Please design the post that holds a drone's satellite antenna behind its body. The antenna also contains the compass, so its heading must come out the same at every refit, and magnetic metal is unwelcome.

Datum: the mast's axis on the top of a 2 mm body plate. The plate has a 4.3 mm hole on the axis for an M4 x 10 screw from below, and a 3.1 mm hole 5.8 mm toward the nose for a 3 x 8 mm dowel. The antenna weighs 70 g and is 90 mm across, with a flat underside that should sit 30 to 35 mm up, so that its lead can leave beneath. It has three M3 threads, 7 mm deep, on a 13 mm radius: one straight aft and two at 135° to either side of it. It lives outdoors in pesticide mist. Yearly need: 300.

Two things must be unmistakable: which way the mast stands, and which way the antenna stands on it. The dowel settles the first and the uneven screw pattern the second. Both leave some play: with the M4 screw in its 4.3 mm hole and the dowel in its 3.1 mm one, the mast can turn by (0.15 + 0.05) / 5.8 rad, or 2° either way, and the antenna by another 0.4° in the head's 3.2 mm holes. For the heading to repeat, turn both anticlockwise, seen from above, against this play while their screws are tightened.

It is turned from 6061-T6, which is non-magnetic, and anodised. An 18 mm stem, 32 mm high in all, carries a 34 mm head 3 mm thick. The M3 screws come from below through the head. On their 13 mm radius, 5.7 mm screw heads clear the stem by 1.2 mm and stay inside the rim.

The foot is tapped M4, 12 mm deep, for the 8 mm of screw that gets past the plate. The dowel is pressed 6 mm into a 2.97 mm hole and stands 2 mm out, for the plate. The hole is 8 mm deep and won't stop it: pushed home, the dowel would lie flush and hold no heading. So press it down to a 2 mm shim laid on the foot. The stem leaves 1.7 mm of metal outside the dowel and 2.3 mm between it and the thread. A 70 g antenna asks for no more.

CAD program (CadQuery, mm):

```python
"""Mast."""

import math
import cadquery as cq

CLEAR = {2.5: 2.8, 3: 3.2, 4: 4.3, 5: 5.5}  # clearance hole for each screw


def sin(degrees):
    return math.sin(math.radians(degrees))


def cos(degrees):
    return math.cos(math.radians(degrees))


def turned(x, y, degrees):
    return x * cos(degrees) - y * sin(degrees), x * sin(degrees) + y * cos(degrees)


MAST_D, MAST_H, MAST_HEAD_D, MAST_HEAD_T, MAST_TAP = 18, 32, 34, 3, 12
MAST_PIN, MAST_PIN_D, MAST_PIN_L = (0, -5.8), 3, 8  # this dowel and the uneven screws keep the compass pointing to the nose
DOME_SCREWS = [turned(13, 0, angle) for angle in (90, 225, 315)]


def make_mast_blank():
    neck = MAST_H - MAST_HEAD_T
    return (
        cq.Workplane("XY")
        .circle(MAST_D / 2)
        .extrude(neck)
        .union(cq.Workplane("XY").workplane(offset=neck).circle(MAST_HEAD_D / 2).extrude(MAST_HEAD_T))
        .cut(cq.Workplane("XY").circle(4 / 2).extrude(MAST_TAP))
    )


pin_hole = cq.Workplane("XY").center(*MAST_PIN).circle((MAST_PIN_D - 0.03) / 2).extrude(MAST_PIN_L)
screw_holes = (
    cq.Workplane("XY")
    .workplane(offset=MAST_H)
    .pushPoints(DOME_SCREWS)
    .circle(CLEAR[3] / 2)
    .extrude(-MAST_HEAD_T)
)

result = make_mast_blank().cut(pin_hole).cut(screw_holes)
```
